Job: to brake a fly reel's spool with a click at each tooth of a wheel, more strongly when line runs out than when it is wound in.

Take the pivot as the datum. It is a 2.85 mm journal with 2.65 mm between its shoulder and its clip. The wheel's axis is 17.2 mm away; the wheel has 26 teeth of module 0.8 and is 22.4 mm across. On the side away from the wheel lies the straight leg of a spring, 3 mm wide. At work its face rests 2.9 mm from the pivot's centre, and it presses with up to about 11 N. For a pawl out of use, the leg can be held at 3.7 mm.

The owner must be able to set the same piece for either winding hand, or park it clear of the teeth, just by turning it on its pivot. It runs wet, sometimes without grease. Each reel carries a working one and a spare: 2,400 a year.

Three settings on one pivot suggest a triangle: two long tips for the two winding hands and a short apex for parking. The tips reach 6.6 mm from the pivot, so the working one stands 0.6 mm deep between the teeth. The apex reaches 4.8 mm and clears them by 1.2 mm.

The spring lies on the flat side opposite the working tip, 2.9 mm from the pivot, and centres the pawl. On payout the idle long tip lifts the spring; on winding the shorter apex lifts it less, so winding is lighter. The base is 3.7 mm from the pivot and holds the spring when parked.

The apex angle is 68°. The tips are rounded to 0.4 mm and the apex to 0.5 mm, since they slide on the spring. Hardened 420 stainless resists wear and water. The blank is laser-cut, its 3 mm hole drilled and reamed, and its sides ground to 2.5 mm after hardening.

CAD program (CadQuery, mm):

```python
"""Pawl. As parked, with its apex toward the wheel. Either tip is turned in for a winding hand, and then points at the wheel's axis."""

from math import radians, sin, tan
import cadquery as cq

PAWL_T = 2.5
PAWL_HOLE = 3
PAWL_APEX = 68
PAWL_SIDE, PAWL_BASE = 2.9, 3.7  # from the pivot's centre to where the spring lies, at work and when parked
PAWL_TIP_R, WIND_R = 0.4, 0.5  # the idle tip lifts the spring on payout, the shorter apex on winding


apex = PAWL_SIDE / sin(radians(PAWL_APEX / 2))
half = (apex + PAWL_BASE) * tan(radians(PAWL_APEX / 2))
pawl = (
    cq.Workplane("XY")
    .polyline([(-apex, 0), (PAWL_BASE, -half), (PAWL_BASE, half)])
    .close()
    .extrude(PAWL_T)
    .edges("|Z and >X")
    .fillet(PAWL_TIP_R)
    .edges("|Z and <X")
    .fillet(WIND_R)
    .faces(">Z")
    .workplane(origin=(0, 0, 0))
    .hole(PAWL_HOLE)
)

result = pawl
```
